A furnace's heater leads end at an upright terminal plate, 150 mm wide and 400 mm tall, whose front face must stand 214.5 mm behind the furnace's axis, clear of a round casing of 0.8 mm sheet with an outside radius of 200.3 mm. Two identical supports, one each side of the centre line, join the plate to the casing; each takes three M4 screws, 66 mm from the centre line, at the plate's mid-height and 155 mm above and below it, and the plate comes off to the rear when a heater is changed. Between the supports the casing has a slot 72 mm wide, open at the top, which weakens its edge, and heater leads in ceramic sleeves slide down there, reaching 33.6 mm either side of centre; the place is warm and dry, and 120 supports are needed a year.

Each support bridges the gap from a curved casing to a flat plate and stiffens the casing beside its slot. A plain angle does both. It is 1.5 mm 430 stainless, laser-cut and bent once, and can be welded to the casing and left bare.

One leg stands 53 mm from the centre line and runs from the plate's face to the casing, 21.3 mm deep. Edge-on to the thin wall, it keeps the slot's side from flexing. The angle is as tall as the plate, 400 mm.

The other leg lies against the plate and turns outward, to 75 mm from centre. Turned inward, the same 22 mm leg would end at 31 mm and stand in the way of the sleeves. Its three 5.4 mm holes take pressed-in M4 nuts, so the plate is unscrewed from behind with one tool. The nuts must be the hardened stainless kind made for stainless sheet; ordinary steel ones bite poorly in 430 and may turn with the screw. The holes are symmetrical about mid-height, so the same piece, turned over, serves the other side.

CAD program (build123d, mm):

```python
"""Casing cleat. An angle that stiffens the casing beside its slot and takes the terminal plate; z = 0 at half its height."""

from build123d import *

BASE_T = 1.5
CLINCH_HOLE = {3: 4.2, 4: 5.4, 6: 8.7}
CASING_BORE = 399
CASING_T = 0.8
TERMINAL_Y = 216
TERMINAL_W = 150
TERMINAL_H = 400
CLEAT_X, CLEAT_SCREW_X, CLEAT_SCREW_ZS = 53, 66, (-155, 0, 155)
CUT = Mode.SUBTRACT
Z = Vector(0, 0, 1)


def sheet_section(plane, points, t, r, blends=()):
    """Section of a bent sheet: the metal lies left of the line through the points; r is the inside radius, but for the blends (point, radius)."""
    line = [Vector(p) for p in points]
    ways = [(b - a).normalized() for a, b in zip(line, line[1:])]
    pairs = list(zip([ways[0], *ways], [*ways, ways[-1]]))
    other = [p + Z.cross(a + b) * (t / (1 + a.dot(b))) for p, (a, b) in zip(line, pairs)]
    with BuildSketch(plane) as section:
        Polygon(*line, *reversed(other), align=None)
        for point, p, q, (a, b) in list(zip(points, line, other, pairs))[1:-1]:
            inner, outer = (q, p) if a.cross(b).Z > 0 else (p, q)
            radius = dict(blends).get(point, r)
            fillet(section.vertices().sort_by_distance(inner)[0], radius)
            fillet(section.vertices().sort_by_distance(outer)[0], radius + t)
    return section.sketch


def holes(plane, places, d, depth):
    """Holes that reach depth to both sides of the plane."""
    with BuildSketch(plane) as pattern:
        with Locations(*places):
            Circle(d / 2)
    extrude(pattern.sketch, depth, both=True, mode=CUT)


toe, face = ((CASING_BORE / 2 + CASING_T) ** 2 - CLEAT_X ** 2) ** 0.5, TERMINAL_Y - BASE_T
with BuildPart() as cleat:
    extrude(sheet_section(Plane.XY, [(TERMINAL_W / 2, face), (CLEAT_X, face), (CLEAT_X, toe)], BASE_T, BASE_T), TERMINAL_H / 2, both=True)
    holes(Plane.XZ.offset(-face), [(CLEAT_SCREW_X, z) for z in CLEAT_SCREW_ZS], CLINCH_HOLE[4], BASE_T)

result = cleat.part
```
